- Lines the hollow shaft of a robot's forearm drive, so that the wrist's cables never touch the spinning steel.
- Datum: z = 0 at the drive's output face; z points forward, to the forearm.
- Hollow shaft: 27 mm bore, from z = −3 back to z = −86. It spins at up to 1,875 rpm.
- In front: an aluminium ring bolted to the output face. It has a 30 mm opening, and a recess 38.2 mm across and 3 mm deep at z = 0.
- The guide turns with output and ring, ±180°.
- Through it pass four leads of 5 mm and one of 4 mm. Their connectors, 13 and 11 mm across, must go through one at a time.
- Light cable pull; some grease.
- 300 a year.

What counts here is a smooth bore and harmless contact if the tube ever touches the shaft. Acetal slides dry on steel and turns cleanly, so it comes from rod in two chuckings with no mould.

The tube is 25 mm outside and 21 mm inside. That leaves 1 mm of air to the shaft and a 2 mm wall. When the last 13 mm connector goes through, an 8 mm crescent beside it still holds the leads that are already there.

It reaches back 88 mm, 2 mm past the end of the shaft, so no lead can drop onto the spinning edge. In front, a 38 mm flange, 3 mm thick, fills the ring's recess. Bolting on the ring traps it, and no screws are needed. The mouths are chamfered by 0.5 mm.

CAD program (FreeCAD, mm):

```python
"""Cable guide."""

import FreeCAD as App
import Part
from FreeCAD import Vector

J4_OUT = -120
GUIDE_D, GUIDE_BORE, GUIDE_END = 25, 21, -32


def spun(profile):
    """A body of revolution about the Z axis, from corners (r, z)."""
    points = [Vector(r, 0, z) for r, z in profile]
    face = Part.Face(Part.makePolygon(points + points[:1]))
    return face.revolve(Vector(0, 0, 0), Vector(0, 0, 1), 360)


def eased(profile, size=0.5):
    """Corners marked "c" are chamfered."""
    out = []
    for k, corner in enumerate(profile):
        if corner[2:] != ("c",):
            out.append(corner)
            continue
        here = Vector(*corner[:2], 0)
        for other in (profile[k - 1], profile[(k + 1) % len(profile)]):
            p = here + (Vector(*other[:2], 0) - here).normalize() * size
            out.append((p.x, p.y))
    return out


GUIDE_FLANGE = (38, 3)
GUIDE_PROFILE = eased([(GUIDE_BORE / 2, J4_OUT - GUIDE_END, "c"), (GUIDE_D / 2, J4_OUT - GUIDE_END, "c"), (GUIDE_D / 2, 0), (GUIDE_FLANGE[0] / 2, 0),
                       (GUIDE_FLANGE[0] / 2, GUIDE_FLANGE[1], "c"), (GUIDE_BORE / 2, GUIDE_FLANGE[1], "c")])

guide = spun(GUIDE_PROFILE)

result = guide
Part.show(result)
```
